- The length that a gloved hand holds on a cart's upright push handle.
- It spans two nylon end pieces. Datum: the floor of the lower socket; the upper socket's floor faces it 188 mm away.
- Each socket is 11 mm deep and 25.25 mm across at its floor. Eight crushable ribs stand in to 24.7 mm across.
- In each socket a key, 3.8 mm wide and 4 mm long from the floor, reaches in to 10 mm from the axis. Both keys are on the same side, and must stop the part turning.
- Push: 100 N at mid-length.
- Sweat, dust, bare hands too. Two on each cart, so 4,000 a year.

Stock 25 mm tube is 0.3 mm over the ribs' crests, so it presses in and crushes them without any machining of its outside. I take 6063-T6 with a 1.5 mm wall. Bending does not decide the wall: 100 x 188 / 4 = 4,700 N mm on 614 mm³ is under 8 MPa.

The cut length is 188 mm, so both ends bear on the socket floors. Each end has one notch, 4 mm wide, through one wall only. It runs straight for the key's 4 mm and then ends in a 2 mm radius, so the square key never meets the curve and a 4 mm cutter makes it in one pass. Both notches are milled in one set-up, which keeps them in line.

Sawn, notched, tumbled to take the burrs off, and anodised dark grey, which does not flake under a hand as paint can.

The part in CadQuery (millimetres):

```python
"""Grip. z runs up the tube's axis from mid-length, so the lower socket's floor is at z = -94; the notches face +y."""

import cadquery as cq

TUBE_D = 25
TUBE_WALL = 1.5
GRIP_Z = (830, 1048)
SOCKET_FLOOR = 15
KEY_L = 4
NOTCH_W = 4
GRIP_L = GRIP_Z[1] - GRIP_Z[0] - 2 * SOCKET_FLOOR
length = GRIP_L

notches = (
    cq.Workplane("XZ")
    .rarray(1, length, 1, 2)
    .slot2D(2 * KEY_L + NOTCH_W, NOTCH_W, 90)
    .extrude(-TUBE_D)
)

result = (
    cq.Workplane("XY")
    .cylinder(length, TUBE_D / 2)
    .faces(">Z")
    .workplane()
    .hole(TUBE_D - 2 * TUBE_WALL)
    .cut(notches)
)
```
